Two upright plates carry the arm of a small classroom excavator. Left alone they could lean together or twist, and the arm between them would bind. This part ties them near the bottom.

- The uprights are 3 mm thick, with inner faces 28 mm apart.
- Each has a level slot 9.9 × 2.9 mm, centred on the upright, 13 mm above the base.
- At that height the uprights are 33 mm deep front to back. Stay within that depth.
- A water hose passes above at the rear. Keep below 20 mm from the base.
- The uprights carry the arm's working loads. This part only holds them parallel and at their distance against knocks.
- It is fitted by hand without glue and can be removed.
- Yearly need: 20,000.

Distance and squareness are the whole job, so this is a flat rectangle with a tenon at each end, laser-cut from 3 mm plywood.

The body is exactly 28 mm across, and its shoulders set the gap between the uprights. It is 30 mm long front to back, nearly the full depth available. Long shoulders resist twisting far better than the 10 mm tenons would alone.

Each tenon is 10 mm wide and 3 mm thick in a slot 0.1 mm smaller both ways, so it grips without glue. It is 3 mm long and finishes flush with the upright's outer face. Chamfers of 0.5 mm on its end corners start it in the slot. Lying flat, the plate reaches only 14.5 mm above the base and leaves the hose its way out. It is symmetrical, so it cannot be fitted the wrong way round.

The part in build123d (millimetres):

```python
"""Tower cross plate: x runs front to back, y from upright to upright; z = 0 is its underside, 11.5 mm above the base."""

from build123d import *

SHEET = 3  # as each batch measures: the tenons' length and, through the gaps below, the body's width follow it; the kerf offset doesn't
TENON_LEAD_IN = 0.5
WIDE_TENON = 10
SIDE_PLAY = 0.5  # between plates that swing past each other
CRADLE_GAP = 14
BOOM_GAP = CRADLE_GAP + 2 * (SHEET + SIDE_PLAY)
TOWER_GAP = BOOM_GAP + 2 * (SHEET + SIDE_PLAY)
CROSS_PLATE_L = 30


def add_tenons(places, tenon, gap):
    with Locations(*[(x, 0) for x in places]):
        Rectangle(tenon, gap + 2 * SHEET)
    chamfer(vertices(Select.LAST).filter_by(lambda v: abs(v.Y) > (gap + SHEET) / 2), TENON_LEAD_IN)


with BuildPart() as plate:
    with BuildSketch():
        Rectangle(CROSS_PLATE_L, TOWER_GAP)
        add_tenons([0], WIDE_TENON, TOWER_GAP)
    extrude(amount=SHEET)

result = plate.part
```
